When someone strikes the stop pad on a reception robot's back, this part passes the push to a latching switch 3 mm deep. All distances are along the switch's axis, rearward from its mounting face. The switch's plunger ends in a 16 mm face at 10 mm, with an M6 stud 9 mm long. A fixed acetal guide has a 20.1 mm bore from 7 to 50 mm. The pad's socket, 16.4 mm in bore at its mouth and at least 15 mm deep, narrows inward by 0.7° a side, starts at 56 mm and is glued on. Pushes may land 50 mm off the axis and must never bind. The robot works indoors, and 600 pieces are needed a year.

The stem must slide freely under a push far off its axis, so diameter and guided length matter most. I turn it from 6061 aluminium, 19.9 mm across, which leaves 0.2 mm in the bore.

The body runs from 10 to 56 mm. After the chamfers, 38 mm of it is guided at rest. A push 50 mm off the axis binds only if friction exceeds 38 / (2 × 50) = 0.38, and acetal on aluminium is near 0.2.

The front end is tapped M6, 11 mm deep, so the 9 mm stud never bottoms and the end face seats on the plunger. At the rear a spigot of 16 by 10 mm leaves 0.2 mm of glue all round at the socket's mouth, and 0.08 mm at the spigot's far end, where the socket has narrowed. Its shoulder sets the pad's depth, and after the full 3 mm stroke it is still 3 mm clear of the guide.

The model, in CadQuery:

```python
"""Pad stem."""

import cadquery as cq

PITCH = {3: 0.5, 4: 0.7, 5: 0.8, 6: 1, 8: 1.25, 12: 1.75}
PAD_SOCKET_Y = -108
PLUNGER_END = 10
PLUNGER_STUD = (6, 9)
STEM_D = 19.9
STEM_SPIGOT = (16, 10)
SPINE_Y = 52

STEM_END = -PAD_SOCKET_Y - SPINE_Y


def make_pad_stem():  # z rearward from the switch's mounting face
    stem = (
        cq.Workplane("XY", origin=(0, 0, PLUNGER_END))
        .circle(STEM_D / 2)
        .extrude(STEM_END - PLUNGER_END)
        .faces("<Z").edges().chamfer(1)
        .faces(">Z").workplane()
        .circle(STEM_SPIGOT[0] / 2)
        .extrude(STEM_SPIGOT[1])
        .faces(">Z").edges().chamfer(0.5)
    )
    return blind_thread(stem, "<Z", PLUNGER_STUD[0], PLUNGER_STUD[1] + 2)


def blind_thread(body, face, d, deep):
    """Tapped hole, with its core hole four pitches deeper."""
    return (
        body.faces(face).workplane().hole(d, deep)
        .faces(face).workplane().hole(d - PITCH[d], deep + 4 * PITCH[d])
    )


result = make_pad_stem()
```
